The gear case of an ankle drive stands on a sheet-metal channel whose 2 mm floor is too thin to take its torque. We need a support under each end of the case that carries the force out towards the channel's side flanges.

Measure from the channel's centre line. The inside is flat to 46 mm on either side, where the bends begin; the flanges rise at 48. Each end of the case has two feet, 12 mm long in the direction of the channel, with M6 threads 11 mm left and right of centre. The case screws come up from under the channel. The case's legs can be cut to leave 10 to 15 mm of height.

The two supports lie 72 mm apart. At the drive's worst, with 34 N m about the ankle axis and 310 N pushing on it 98 mm above the case's feet, one of them is pulled up with 900 N. It sits inside a closed housing. Quantity: 500 a year.

Sawn 12 mm square bar of 6061-T6 is enough: it matches the 12 mm feet and falls within the height allowed. At 90 mm long it ends 1 mm short of the bends on each side.

Two 6.6 mm holes at ±11 mm let the case screws through. I hold the bar down with M5 studs in 5.5 mm holes at ±39 mm, 9 mm from the flanges, where the channel is stiff.

Pulled up with 900 N, each stud holds 450 N on a lever of 28 mm, or 12.6 N m. The weakest section is at a case screw: (12 - 6.6) x 12²/6 = 130 mm³, so 97 MPa, well below the alloy's yield. The holes are drilled in a jig and the bar is tumbled to take off the saw's burrs.

The part in FreeCAD (millimetres):

```python
"""Bearer. Lies across the spine under two legs of the gear case, and is held down beside each flange."""

import FreeCAD as App
import Part
from FreeCAD import Vector

BEARER, BEARER_L, BEARER_STUD_Y = 12, 90, 39  # two square bars lead the ankle's torque from the gear case to the spine's flanges
CASE_BOLT_Y = (-11, 11)
BEARER_HOLES = [(CASE_BOLT_Y, 6.6), ((-BEARER_STUD_Y, BEARER_STUD_Y), 5.5)]

bearer = Part.makeBox(BEARER, BEARER_L, BEARER, Vector(-BEARER / 2, -BEARER_L / 2, 0))
for places, diameter in BEARER_HOLES:
    for y in places:
        bearer = bearer.cut(Part.makeCylinder(diameter / 2, BEARER + 2, Vector(0, y, -1)))

result = bearer
Part.show(result)
```
